- Carries one end of a cylinder's pin in the side wall of a hollow lift beam, and keeps the rod eye's ball in the middle.
- Datum: the wall's outer face.
- Wall: 5 mm thick, with a 25 mm reamed hole.
- Beam: 80 mm wide outside. The ball is 25 mm wide and sits midway, with one bush on each side.
- Pin: 20 mm, pushed through from one side after the bushes are in. Its head and end washer stand 85.4 mm apart.
- Load: 2.2 kN across the pin at each bush, always upward on the beam.
- The joint must come apart by hand for service.
- Cement dust, light oil.
- 48 a year.

Half of what the 25 mm ball leaves in an 80 mm beam is 27.5 mm, so the bush reaches that far in and stops the ball from wandering.

It is turned from free-cutting steel in one bar job. A head 32 mm across and 2.5 mm thick rests on the wall. Two heads and the beam make 85 mm, so the pin keeps 0.4 mm of play and traps both bushes without other fastening.

Only the first 6 mm is a close fit, at 24.96 mm in the 25 mm hole. The rest is relieved to 24.6 mm, so the bush slips in and out by hand. Pressure on the wall is 2.2 kN / (25 x 5 mm) = 18 MPa, which is low for steel on steel that hardly moves.

CAD program (CadQuery, mm):

```python
"""Eye bush."""

import cadquery as cq

BEAM = 80
BALL_W = 25


def turned(points):
    return cq.Workplane("XZ").polyline(points).close().revolve(360, (0, 0, 0), (0, 1, 0))


def make_eye_bush():  # slips into the beam, and the pin keeps it there
    length = (BEAM - BALL_W) / 2
    return turned([(10.5, -2.5), (15.5, -2.5), (16, -2), (16, 0), (12.48, 0), (12.48, 6), (12.3, 7), (12.3, length - 0.5), (11.8, length), (10.3, length), (10, length - 0.3), (10, -2)])


result = make_eye_bush()
```
